The fast shaft of a camera-mast joint links a frameless motor to a strain-wave gear and a holding brake. Lengths count from the inner face of the front bearing, toward the rear. Both bearings are 5 × 11 × 5 mm; the rear one starts at 41 mm. The gear's wave generator has a 10 mm bore with a flat 4.5 mm from its axis, and lies from 8 to 13 mm. A seal with a 16 mm bore runs from 14 to 17 mm. The magnet ring and the encoder's ring have 14 mm bores and fill 19 to 33.4 mm. A floating brake disc with a 12.1 mm square hole runs from 35.5 to 37 mm and has to pass over the rear bearing. Motor torque peaks at 0.8 N m and the brake holds 0.4 N m, at up to 670 rpm. Both bearings are pressed on before the shaft goes into the drive. 150 are needed a year.

Torque hardly matters here: 0.8 N m in the 10 mm section gives about 4 MPa. What counts is that everything runs true and goes on in order.

The shaft is therefore turned from 303 stainless, thickest at the seal with 16 mm. The wave generator slides on from the front and the magnet ring from the rear, each up to a shoulder of that collar. Their seats are 0.04 mm under size, for retaining compound. The 14 mm rings can pass over the 11 mm rear bearing. The wave generator's 10 mm bore cannot pass the front one, so first the seal and then the wave generator go on before that bearing is pressed on.

A milled flat turns the wave generator. Four milled flats make the 12 mm square on which the brake disc floats.

Next to each 5 mm journal the shaft is 6.8 mm thick, so it touches only the bearing's inner ring. Both ends stand 0.3 mm proud of their bearings. While one bearing is pressed on, the other end can rest on the anvil with no force through its balls.

The part in FreeCAD (millimetres):

```python
"""Motor shaft. Both bearings are pressed on at the bench; each end stands proud of its bearing, and takes the anvil.
Z counts from the drive's output face; the front bearing's inner face, from which the brief counts, lies at z = 11."""

import FreeCAD as App
import Part
from FreeCAD import Vector

BEARING = {"685": (5, 11, 5), "6003": (17, 35, 10), "6004": (20, 42, 12), "6804": (20, 32, 7), "6809": (45, 58, 7), "6904": (20, 37, 9), "6907": (35, 55, 10)}
BOND = 0.04
FLANGE_L = 11
SPLINE_Z = 19
SPLINE_T = 5
MOTOR_Z = (29, 42)
ROTOR_BORE = 14
JOINT_CAP_Z = 52
SEAL_BORE = 16
SHAFT_PROUD = 0.3  # the motor shaft's ends, beyond their bearings
CODE_RING_Z = (42.8, 44.4)
FLAT = 0.5
SQUARE = 12
SQUARE_END = 49.5


def block(x, y, z):
    return Part.makeBox(x[1] - x[0], y[1] - y[0], z[1] - z[0], Vector(x[0], y[0], z[0]))


def section(start, outside, lead):
    """Half section of a turned piece: steps of (diameter, where it ends) from start, the edges chamfered."""
    loop, begin = [Vector(0, 0, start)], start
    for d, end in outside:
        loop += [Vector(d / 2, 0, begin), Vector(d / 2, 0, end)]
        begin = end
    loop.append(Vector(0, 0, begin))
    points = []
    for before, p, after in zip(loop[-1:] + loop, loop, loop[1:] + loop[:1]):
        a, b = before - p, after - p
        edge = p.x > 0 and a.cross(b).y > 0 and min(a.Length, b.Length) > 2.2 * lead
        points += [p + a.normalize() * lead, p + b.normalize() * lead] if edge else [p]
    return Part.Face(Part.makePolygon(points + points[:1]))


bore, _, width = BEARING["685"]
start, end = FLANGE_L - width - SHAFT_PROUD, JOINT_CAP_Z + width + SHAFT_PROUD
half = section(start, [(bore, FLANGE_L), (6.8, SPLINE_Z), (10 - BOND, SPLINE_Z + SPLINE_T), (SEAL_BORE, MOTOR_Z[0] + 1), (ROTOR_BORE - BOND, SQUARE_END), (6.8, JOINT_CAP_Z), (bore, end)], lead=0.3)
shaft = half.revolve(Vector(0, 0, 0), Vector(0, 0, 1), 360)
shaft = shaft.cut(block((5 - FLAT - BOND / 2, 10), (-10, 10), (SPLINE_Z, SPLINE_Z + SPLINE_T)))

across = (-SQUARE / 2, SQUARE / 2)
ring = Part.makeCylinder(SQUARE, SQUARE_END - CODE_RING_Z[1], Vector(0, 0, CODE_RING_Z[1]))
ring = ring.cut(block(across, across, (CODE_RING_Z[1], SQUARE_END)))
shaft = shaft.cut(ring)

result = shaft.removeSplitter()
Part.show(result)
```
